Each folding arm of a large drone is locked open by hand, without tools, by one ring that slides along the arm and pulls the joint shut. Design the ring. Distances run outward from the end of the frame's beam.

- Fixed half of the joint: male thread M52 × 1.5 from 2.5 to 12 mm, then a 49.4 mm land up to the joint's face at 26 mm.
- Moving half: a 49.4 mm land to 50 mm, then a 45° shoulder down to 46 mm diameter.
- An O-ring in the moving half, at 53.5 to 56.7 mm, stands 47.2 mm in diameter and should drag on the ring.
- A spring pin rises behind the shut ring. Its near side is at 62.5 mm, and it reaches 26 mm from the axis.
- Bending at the joint: 150 N m, reversing, with no play allowed.
- Wet hands, grit, frequent use.
- 600 a year.

Pulling two faces together without play calls for a union nut. It is turned from 6061-T6 tube, since every working surface is round.

The thread runs 12 mm and covers the whole male thread. At the other end a 45° shoulder inside the bore bears on the moving half's shoulder, which centres it and draws it home. Between them the 49.6 mm bore clears both lands by 0.1 mm a side. The neck is 46.4 mm, so it slides over the arm and squeezes the O-ring.

Outside diameter is 59 mm, which leaves 3.5 mm over the thread. If that ring alone took the 150 N m it would see 19 MPa, so the size is set by handling and not by strength. The nut ends at 62 mm, half a millimetre short of the pin, with a nose 52 mm across for the pin to stand behind.

Twelve shallow flutes, 0.8 mm deep, are milled for a wet grip. They start beyond the thread, so the ring over it stays whole. Anodising slows wear from grit.

The part in build123d (millimetres):

```python
"""Lock collar. A union nut: it screws onto the root, and its shoulder draws the sleeve's face against the root's. Faces and collar take the arm's bending, without play."""

from build123d import *

LOCK_D = 52
LAND_D, LAND_END = 49.4, 50  # the land ends in a 45 degree shoulder, by which the collar draws the sleeve home
SLEEVE_D = 46
COLLAR_D = 59
COLLAR_XS = (2, 62)
COLLAR_NOSE_D = 52
COLLAR_NOSE = 9
COLLAR_PLAY = 0.2
COLLAR_RELIEF_XS = (14, 16.5)
FLUTES, FLUTE_R, FLUTE_DEPTH, FLUTE_START = 12, 7, 0.8, 20  # grip for the hand


def section(*points, plane=Plane.XZ):
    """A closed outline: (radius, z) to revolve about Z, or (x, radius) to revolve about X."""
    with BuildSketch(plane) as outline:
        with BuildLine():
            Polyline(*points, close=True)
        make_face()
    return outline.sketch


COLLAR_OUTSIDE = [(COLLAR_XS[0], COLLAR_D / 2 - 1), (COLLAR_XS[0] + 1, COLLAR_D / 2), (COLLAR_XS[1] - COLLAR_NOSE, COLLAR_D / 2), (COLLAR_XS[1], COLLAR_NOSE_D / 2)]
COLLAR_BORE, COLLAR_NECK = LAND_D + COLLAR_PLAY, SLEEVE_D + 2 * COLLAR_PLAY
COLLAR_INSIDE = [(COLLAR_RELIEF_XS[1], COLLAR_BORE / 2 + 0.3), (COLLAR_RELIEF_XS[1] + 1, COLLAR_BORE / 2),
                 *[(LAND_END + (LAND_D - d) / 2, d / 2) for d in (COLLAR_BORE, COLLAR_NECK)], (COLLAR_XS[1], COLLAR_NECK / 2)]
FLUTE_CIRCLE = COLLAR_D / 2 + FLUTE_R - FLUTE_DEPTH

with BuildPart() as collar:
    revolve(section(*COLLAR_OUTSIDE, *COLLAR_INSIDE[::-1], (COLLAR_RELIEF_XS[1], LOCK_D / 2), (COLLAR_XS[0], LOCK_D / 2)), Axis.X)
    with BuildSketch(Plane.YZ.offset(FLUTE_START)):
        with PolarLocations(FLUTE_CIRCLE, FLUTES):
            Circle(FLUTE_R)
    extrude(amount=COLLAR_XS[1], mode=Mode.SUBTRACT)

result = collar.part
```
